The top cover of a delivery robot has to shed spills, carry a leaning hand of about 200 N and let radio through to two antennas stuck under it. From the floor at the robot's centre (x right, y rearward), it rests on four hexagon spacers with M4 studs at (±158, -157) and (±158, 143), whose shoulders are at z = 1,069. The spacers are screwed into the cover first, and screws from below then hold them to the cabinet. Side and rear covers end at z = 1,014.5, at x = ±203 and y = 243, with 44 mm rear corners. The front cover ends at y = -203, z = 1,066. A screen housing 266 mm wide sits in front, with screws from below at (±80, -26) and (±121, -115), and its display needs 230 mm of open width beneath. A camera lens of 16 mm looks up at (0, 25). Quantity: 1,000 a year.

Radio rules out a metal lid, and the rounded corners suit a moulding. I choose PC-ABS with a 3 mm wall: the cut-out under the display leaves a strip of about 85 mm at each side, and the blend is tougher there than ABS when somebody leans on it.

The flat top lies at z = 1,086. It runs down to the front cover in a long arc and to the other covers with radii of 44 to 46 mm, so that water flows off outward.

Four bosses reach down to the studs. Each takes a melted-in M4 insert, 8 mm long, in a 5 mm hole, because the screws below twist the spacers whenever the roof comes off for service, and threads cut in plastic would wear. The bosses are cored on up to the top wall, which makes the thick spot smaller. Their own wall is still 2.8 mm at the root, more than the 1.8 mm (60% of the top wall) that keeps sink marks away, so a slight mark may show on the top. A 200 N hand may load one boss alone; on its 51 mm² section that is 4 MPa. The flat top between the bosses bears more. Taken as a round plate of 316 mm that rests on its rim, with a palm 80 mm wide in the middle, it bends with 46 N mm per mm of width: 6 × 46 / 3² = 31 MPa, against about 50 MPa where the blend yields. That plate isn't whole, though: the cut-out takes away its front, and at the edge of the lens hole the stress about doubles, to 62 MPa. On the other hand, the top dips by several millimetres and then also carries by stretching, which the sum leaves out. So it isn't yet shown to hold. The first covers moulded must be pressed beside the lens with 200 N, with the housing screwed on. If one cracks or stays dented, the top must become 4 mm thick, inward, which only takes steel off the mould's core and brings the stress down to 62 × 3² / 4² = 35 MPa.

The notch under the display is open to the front. Four 3.4 mm holes take the housing's screws, and an 18 mm hole the lens. That hole leaves a gap of 1 mm all round the lens, and a spill on the level top would run through it onto the camera and the electronics. So I seal it with a self-adhesive ring of soft closed-cell rubber foam, 30 mm outside and 3 mm thick, stuck under the hole before the cover goes on. Its 12 mm bore is squeezed by 2 mm all round the lens, and still by 1 mm on the far side when the lens sits 1 mm off centre, against the edge of the hole. A 14 mm bore would have no squeeze left there. The ring slides off the lens with the cover.

The part in build123d (millimetres):

```python
"""Roof."""

import math
from functools import cache
from build123d import *

WALL, DRAFT, SEAM = 3, 1, 0.5  # moulded covers
BOSS_DRAFT = 0.5
SHEET_T = 1.9
CLEAR = {3: 3.4, 4: 4.5, 5: 5.5, 6: 6.6, 8: 9}  # clearance holes, ISO 273 medium


def both(*spots):
    """These points and their mirror images left of the middle."""
    return [(side * x, *rest) for x, *rest in spots for side in (1, -1)]


CABINET_X, FACE_Y, MID_Z = 203, -216.5, 775
SURROUND_BACK = -203
SURROUND_TOP = 1066
EAVES_Z, ROOF_Z, ROOF_R, ROOF_CREST_Y = 1015, 1086, 44, -125
FRAME_BACK = 199
FRAME_FRONT = FACE_Y + WALL
CABINET_BACK = FRAME_BACK + ROOF_R
DECK_H = 262
DECK_OUT_H = DECK_H + SHEET_T
LINER_Y = (FRAME_FRONT + FRAME_BACK) / 2
LINER_SCREWS = [(158, -150), (158, 150)]  # the studs on the right, with y measured from LINER_Y
FISHEYE_Y = 25
POD_X = 133
POD_FRONT = -215
POD_PEAK_Y = -45
POD_SCREWS = both((80, -26), (121, -115))
UP = (0, 0, 1)
ON = (Align.CENTER, Align.CENTER, Align.MIN)


def lean(height, angle=DRAFT):
    return height * math.tan(math.radians(angle))


def level(z):
    return Plane.XY.offset(z)


def along(x):
    """Sketch plane with y and z as its axes; it faces right."""
    return Plane.YZ.offset(x)


def outline(plane, *corners):
    """A polygon on the plane; a third number rounds that corner."""
    with BuildSketch(plane) as sketch:
        Polygon(*[corner[:2] for corner in corners], align=None)
        for u, v, *radius in corners:
            if radius and radius[0] > 0:
                fillet(sketch.vertices().sort_by_distance((u, v, 0))[0], radius[0])
    return sketch.sketch.face()


def window(plane, u0, u1, v0, v1, r=0, r_far=None):
    """A rectangle between these limits, with round corners; r_far is for those at v1."""
    r_far = r if r_far is None else r_far
    return outline(plane, (u0, v0, r), (u1, v0, r), (u1, v1, r_far), (u0, v1, r_far))


def drafted(face, way, length, angle=DRAFT, edge=0):
    """The face drawn out along way, narrowing by the angle, its far edge rounded."""
    plane = Plane(face.center(), z_dir=way)
    flat = plane.to_local_coords(face)
    solid = Solid.extrude_taper(flat if flat.normal_at().Z > 0 else -flat, (0, 0, length), angle)
    if solid.center().Z < 0:
        solid = solid.mirror(Plane.XY)
    if edge:
        solid = solid.fillet(edge, solid.faces().sort_by(Axis.Z)[-1].edges())
    return plane.from_local_coords(solid)


def holes(spots, d, way, depth):
    with Locations(*[Plane(spot, z_dir=way) for spot in spots]):
        Cylinder(d / 2, depth, align=ON, mode=Mode.SUBTRACT)


def cones(spots, d0, d1, way, depth, mode=Mode.SUBTRACT):
    with Locations(*[Plane(spot, z_dir=way) for spot in spots]):
        Cone(d0 / 2, d1 / 2, depth, align=ON, mode=mode)


def at_z(spots, z):
    return [(x, y, z) for x, y in spots]


def shifted(spots, dx, dy):
    return [(x + dx, y + dy) for x, y in spots]


BAY_SCREWS = both(*shifted(LINER_SCREWS, 0, LINER_Y))
SPACER_L = 30
ROOF_BOSS_Z = MID_Z + DECK_OUT_H + SPACER_L
ROOF_RISE = ROOF_Z - SURROUND_TOP
CREST_R = ((ROOF_CREST_Y - SURROUND_BACK) ** 2 + ROOF_RISE**2) / (2 * ROOF_RISE)  # the arc from the front cover up to the flat roof


def roof_profile(inset=0):
    r, back = CREST_R - inset, CABINET_BACK - inset
    with BuildSketch(along(0)) as sketch:
        with BuildLine():
            crest = CenterArc((ROOF_CREST_Y, ROOF_Z - CREST_R), r, 90, 45)
            FilletPolyline(crest @ 0, (back - lean(ROOF_Z - EAVES_Z + 40), ROOF_Z - inset), (back + lean(40), EAVES_Z - 40), radius=ROOF_R + 2 - inset)
            Polyline((back + lean(40), EAVES_Z - 40), ((crest @ 1).X, EAVES_Z - 40), crest @ 1)
        make_face()
    return sketch.sketch.face()


def roof_body(inset=0):
    with BuildPart() as body:
        extrude(roof_profile(inset), amount=CABINET_X - inset, both=True)
        flanks = body.faces().filter_by(Axis.X)
        draft(flanks, level(EAVES_Z), DRAFT)
        top = [edge for edge in body.edges() if abs(edge.center().X) > 100 and edge.center().Z > EAVES_Z - 30 and edge.center().Y > -220]
        fillet(top, ROOF_R - inset)
        split(bisect_by=level(EAVES_Z))
    return body.part


@cache
def roof_form():
    with BuildPart() as form:
        add(roof_body())
        split(bisect_by=Plane((0, SURROUND_BACK + SEAM / 2, EAVES_Z), z_dir=(0, 1, -lean(1, BOSS_DRAFT))))
    return form.part


tips, ceiling = at_z(BAY_SCREWS, ROOF_BOSS_Z), ROOF_Z - WALL
with BuildPart() as room:
    add(roof_body(WALL))
    cones(tips, 9.5, 9.5 + 2 * lean(20, BOSS_DRAFT), UP, 20)  # bosses for inserts
with BuildPart() as roof:
    add(roof_form())
    add(room.part, mode=Mode.SUBTRACT)
    holes(tips, 5, UP, 8)
    for tip in tips:
        cones([tip], 4.8, 4.2, UP, ceiling - ROOF_BOSS_Z - min(tip[1] - ROOF_CREST_Y, 0) ** 2 / (2 * CREST_R))
    add(drafted(window(level(EAVES_Z), 15 - POD_X, POD_X - 15, POD_FRONT - 20, POD_PEAK_Y - 6, 8), UP, ROOF_Z - EAVES_Z + 1), mode=Mode.SUBTRACT)  # under the screen
    holes(at_z(POD_SCREWS, ceiling), CLEAR[3], UP, WALL)
    holes([(0, FISHEYE_Y, ceiling)], 18, UP, WALL)  # for the lens; a foam ring 12 x 30 x 3, stuck underneath, seals the gap

result = roof.part
```
